Four front wheels keep a vacuum gate valve's carriage off the seat-side wall, each on a stud held by one of these supports, so 1,200 are needed a year. Heights being from the back of the stainless steel carriage plate, the support stands in a niche 21 mm wide, open at the plate's edge, with its floor at 6 mm and its sides up to 16 mm, one of them open below 12.1 mm; it holds the stud at 18.25 mm, and the wall is at 28 mm. The wheel's centre is 7.1 mm in from the plate's edge and its washer ends 3.1 mm in, the stud's 5 mm end is spread to 6.6 mm flush with that edge, and one wheel may have to carry the whole 60 N of carriage weight and air load, in high vacuum and after baking at 150 °C.

Only 3.1 mm is free between washer and plate edge, so the support is a flat lug of 3 mm plate, which leaves the wheel 0.1 mm of end play. I laser-cut it from 304 and weld it into its niche.

The foot is 20.5 mm wide, 0.25 mm short of the niche on each side, and its straight sides rise 7 mm, to 13 mm, so that the weld also reaches what is left of the open side. Above them it tapers to a rounded top, with about 2.5 mm of metal round the 5 mm hole.

The wheel runs 5.6 mm from the lug's middle plane. All 60 N on one wheel bends the narrow section at the hole with 60 × 5.6 / (6.7 × 3² / 6) ≈ 33 MPa, so 3 mm is ample.

The hole is made after welding, in a jig, because the gap in the niche and the weld's pull would both move the wheel. Its outer side is countersunk to 6.6 mm, so that the stud's spread end lies flush.

The model, in build123d:

```python
"""Wheel lug, upright along y. Its foot is on y = 0, which is 6 mm above the carriage plate's back; its wheel's side is on z = 0."""

from build123d import *

LUG_W, LUG_T, LUG_Z, LUG_SIDE, LUG_R = 21, 3, 6, 7, 5
TENON_D, RIVET_D = 5, 6.6  # a wheel stud's end is riveted flush into its lug
FRONT_Z = 18.25


def outline(corners):
    """A flat face through (x, y) or (x, y, radius) corners."""
    with BuildSketch(mode=Mode.PRIVATE) as sketch:
        Polygon(*[c[:2] for c in corners], align=None)
        for x, y, radius in (c for c in corners if len(c) == 3):
            fillet(sketch.vertices().sort_by_distance((x, y, 0))[0], radius)
    return sketch.sketch


half, height = LUG_W / 2 - 0.25, FRONT_Z - LUG_Z
with BuildPart() as lug:
    with BuildSketch():
        add(outline([(-half, 0), (half, 0), (half, LUG_SIDE), (half - 2, LUG_SIDE + 1), (3, height + LUG_R, LUG_R),
                     (-3, height + LUG_R, LUG_R), (2 - half, LUG_SIDE + 1), (-half, LUG_SIDE)]))
    extrude(amount=LUG_T)
    with Locations((0, height, LUG_T)):
        CounterSinkHole(TENON_D / 2, RIVET_D / 2, counter_sink_angle=90)

result = lug.part
```
